A circuit breaker's base, open at z 76.5 mm above the panel, needs an inner cover that closes it, carries the trip board and keeps loose-laid parts down. From the case's centre, with y towards the line end, it is screwed down at (15, -56.5) and (-15, 56.5), passes M4 panel screws at (-15, -56.5) and (15, 56.5), and lets an insulated key with an 8 mm shank reach terminals at x 0 and ±30, y ±55; both ends of the base have grooves 3 mm wide and deep at x ±15, which widen to 5.4 mm in the outer 1.5 mm of their depth. The board lies at z 82 with screws at (±36.4, -45), and two plugs come up to it from below; the cover also guides the trip button's 4 mm stem on its spring at (26.8, -24.6) and takes the front cover's 2.9 mm tapping screw at (-30, 16); underneath are a 4.4 mm trip bar in open notches at y -37, z 70, an actuator with its top at z 68.9, and trip housing shoulders at z 61.3, while the handle mechanism rises through the middle, for 100,000 breakers a year.

Much of this cover's work is holding down parts that were simply laid in place. It is compression moulded in BMC, which insulates the board from the power side, in a two-plate mould with every hole and rib along the draw.

- **Trip bar.** Two ribs end at z 72.55, 0.35 mm above the bar. Without them it could climb out of its open notches.
- **Actuator and trip unit.** A rib stops 0.25 mm above the actuator, and the corner bosses stop 0.2 mm above the housing's shoulders. Both parts stay down without screws of their own.
- **Location.** Four tongues enter the grooves in the base's ends. The part in each 3 mm groove is 2.8 mm wide at its root.
- **Key holes.** They are 8.2 mm at the top and draft brings them to 8.06 mm, so an 8 mm shank has only 0.06 mm to spare and must be tried.
- **Thickness.** The plate is 4 mm. A 2.5 mm counterbore sinks the 2.4 mm screw heads and leaves 1.5 mm under them.
- **Wiring.** Two openings of 6 × 11 mm let the finished plugs through.

The part in CadQuery (millimetres):

```python
"""Main cover."""

from math import radians, tan
import cadquery as cq

PITCH, LENGTH = 30, 130
WIDTH, END = 3 * PITCH, LENGTH / 2
POLES, PARTITIONS, SIDES = (-PITCH, 0, PITCH), (-PITCH / 2, PITCH / 2), (-1, 1)
RIM = 76.5
COVER_TOP = 80.5
SHOULDER = 82.5
PLATEAU = 90.7
DECK = 51.5
DRAFT, WALL = 0.5, 2
BAY_BACK = 45
TERMINAL_Y = 55
KEY_HOLE = 8
PANEL_HOLES = [(s * PITCH / 2, s * 56.5) for s in SIDES]  # for M4 panel screws
COVER_SCREWS = [(-x, y) for x, y in PANEL_HOLES]
FRONT_SCREW = (-30, 16)
BUTTON = (16, -24.6)
BUTTON_STEM = 26.8
BUTTON_GUIDE = 75.2
BUTTON_SEAT = 78.5
BUTTON_ARM = 84.7
PRESS = 3.2
PILOT, SMALL_PILOT = 2.3, 1.7  # for tapping screws 2.9 and 2.2
PIVOT = cq.Vector(-6, 60)
TRIP_BAR = cq.Vector(-37, 70)
PEG_D = 2
ACTUATOR_X = -30.5
ACTUATOR_T = 2
ACTUATOR_W = 12.2
ACTUATOR_TOP = 68.9
COIL_FROM = -16
COIL_TO = 1
ACTUATOR_BACK = COIL_TO + ACTUATOR_T
TRAY = DECK + 1.7
BOARD_Z = 82
BOARD_T = 1.6
BOARD_SCREWS = [(s * 36.4, -45) for s in SIDES]
BOARD_TOP = BOARD_Z + BOARD_T
PAIR_D = 1.6
LOOM_D = 2.9
PINCH = 0.2
LANE, PLUG_Z, BOARD_PEG, PLUG_HOLE = 35.5, BOARD_TOP + 1.8, (31.6, -42.4), (6, 11)
POST_Y, POST_TOP, FORK_GAP = -28, 68, 0.3
EAR_X = ACTUATOR_X - ACTUATOR_W / 2 - 1.1
PLUG_HOLES = [(EAR_X, -3), (LANE, -9)]
FORKS = [(-LANE, -14, PAIR_D), (LANE, -18, LOOM_D)]  # the bundle's place and size
FORK_TIPS, FORK_LONG, PRONG = PLATEAU - WALL - FORK_GAP, 3, 2


def slope(height, angle=DRAFT):
    return height * tan(radians(angle))


def block(us, vs, levels, draft=0, r=0):
    """A block between two levels, narrowing toward the second."""
    sketch = cq.Sketch().rect(abs(us[1] - us[0]), abs(vs[1] - vs[0]))
    if r:
        sketch = sketch.vertices().fillet(r)
    return (
        cq.Workplane("XY", origin=(sum(us) / 2, sum(vs) / 2, levels[0]))
        .placeSketch(sketch)
        .extrude(levels[1] - levels[0], taper=draft)
    )


def rounds(places, d, levels, draft=0):
    return (
        cq.Workplane("XY", origin=(0, 0, levels[0]))
        .pushPoints(places)
        .circle(d / 2)
        .extrude(levels[1] - levels[0], taper=draft)
    )


def span(half, middle=0):
    return middle - half, middle + half


LATCH_RELIEF = (11.9, 17.3), (-42.5, -30.9), (RIM, RIM + 1.6)  # over the latch spring

half = WIDTH / 2 - WALL
cover = block(span(half), span(END), (RIM, COVER_TOP), draft=1).edges("|X and >Z").fillet(3.5)

# lugs that locate a terminal shroud
lug = (
    cq.Workplane("XZ")
    .polyline([(0, RIM), (4.2, RIM), (3.8, RIM + 0.7), (3.6, COVER_TOP), (0, COVER_TOP)])
    .close()
    .revolve(360, (0, 0, 0), (0, 1, 0))
    .edges(cq.selectors.RadiusNthSelector(1))
    .fillet(0.6)
    .edges(">Z")
    .fillet(1.3)
)
lugs = cq.Workplane("XY").rarray(PITCH, LENGTH - 6.8, 3, 2).eachpoint(lambda loc: lug.val().moved(loc))
cover = cover.union(lugs).intersect(block(span(WIDTH), span(END), (RIM, SHOULDER), draft=1))

for x in PARTITIONS:
    for s in SIDES:  # tongues in the barrier grooves
        cover = (
            cover.union(block(span(2.7, x), (s * (END - 5), s * END), (RIM, COVER_TOP), draft=1))
            .union(block(span(2.55, x), (s * (END - 1.35), s * END), (RIM, 74.5), draft=1))
            .union(block(span(1.4, x), (s * (END - 2.85), s * END), (RIM, 70.5), draft=1))
        )

for s in SIDES:  # screw bosses
    cover = cover.union(block((s * 33.4, s * 40.5), span(3, -BAY_BACK), (RIM, 61.5), draft=DRAFT, r=2.8))
cover = cover.union(rounds([(23, -46.2)], 5.8, (RIM, 62.8), draft=DRAFT))
cover = cover.edges().filter(lambda e: e.Center().z < 63).fillet(0.5)

for s in SIDES:  # ribs over the trip bar, the actuator and its spring
    cover = cover.union(
        block(span(0.75, s * 18.05), (TRIP_BAR.x - 2.5, TRIP_BAR.x + 0.8), (RIM, TRIP_BAR.y + 2.55), draft=DRAFT)
    )
stem = [(BUTTON_STEM, BUTTON[1])]
cover = (
    cover.union(block(span(1.2, ACTUATOR_X - 1), (COIL_FROM, COIL_TO), (RIM, ACTUATOR_TOP + 0.25), draft=1))
    .union(block(span(1.2, ACTUATOR_X), span(2, ACTUATOR_BACK + 6), (RIM, TRAY + 6.5), draft=1))
    .union(rounds([*BOARD_SCREWS, (20, -40), (-8, -40)], 5, (COVER_TOP, BOARD_Z)))
    # takes the plug's push while the board has one screw
    .union(rounds([BOARD_PEG], PEG_D, (COVER_TOP, BOARD_TOP), draft=DRAFT))
    .union(rounds([FRONT_SCREW], 7, (RIM, 70), draft=1))
    .cut(block((-26.6, 22.4), (-31, 11), (COVER_TOP, RIM), draft=1, r=1))
    .cut(block(*LATCH_RELIEF))
    .cut(block(span(12), span(30.5, PIVOT.x), (COVER_TOP, RIM), draft=1, r=1))
    .union(rounds(stem, 8.6, (RIM, BUTTON_GUIDE), draft=1))
    .union(rounds(stem, 8.6, (COVER_TOP, BUTTON_ARM - PRESS), draft=DRAFT))
    .cut(rounds(stem, 5.9, (BUTTON_ARM, BUTTON_SEAT), draft=DRAFT))
    .cut(rounds(stem, 4.3, (BUTTON_SEAT, BUTTON_GUIDE), draft=DRAFT))
)
for x, y in PLUG_HOLES:
    cover = cover.cut(
        block(span(PLUG_HOLE[0] / 2, x), span(PLUG_HOLE[1] / 2, y), (COVER_TOP, RIM), draft=1, r=1)
    )

# the moulded forks, into which the leads are pressed; the front cover closes them
for x, y, d in FORKS:
    slot = (d - PINCH) / 2
    mouth = slot + slope(FORK_TIPS - PLUG_Z)
    cover = (
        cover.union(block(span(slot + PRONG, x), span(FORK_LONG / 2, y), (COVER_TOP, FORK_TIPS), draft=DRAFT))
        .cut(block(span(mouth, x), span(FORK_LONG, y), (FORK_TIPS, PLUG_Z - d / 2), draft=DRAFT))
        .cut(block(span(slot + 0.35, x), span(FORK_LONG, y), (FORK_TIPS, FORK_TIPS - 0.5), draft=45))  # lead-in
    )

keys = [(x, s * TERMINAL_Y) for x in POLES for s in SIDES]
cover = (
    cover.union(block(span(3, LANE), span(1.2, POST_Y), (RIM, POST_TOP + FORK_GAP), draft=1))  # closes the deck's fork
    .cut(rounds(keys, KEY_HOLE + 0.2, (COVER_TOP, RIM), draft=1))  # for an insulated hexagon key
    .cut(rounds(PANEL_HOLES, 4.6, (COVER_TOP, RIM), draft=DRAFT))
    .cut(rounds(COVER_SCREWS, 6.2, (COVER_TOP, RIM + 1.5)))
    .cut(rounds(COVER_SCREWS, 3.2, (COVER_TOP, RIM)))
    .cut(rounds(BOARD_SCREWS, SMALL_PILOT, (BOARD_Z, BOARD_Z - 9)))
    .cut(rounds([FRONT_SCREW], PILOT, (COVER_TOP, COVER_TOP - 8.5)))
)

result = cover
```
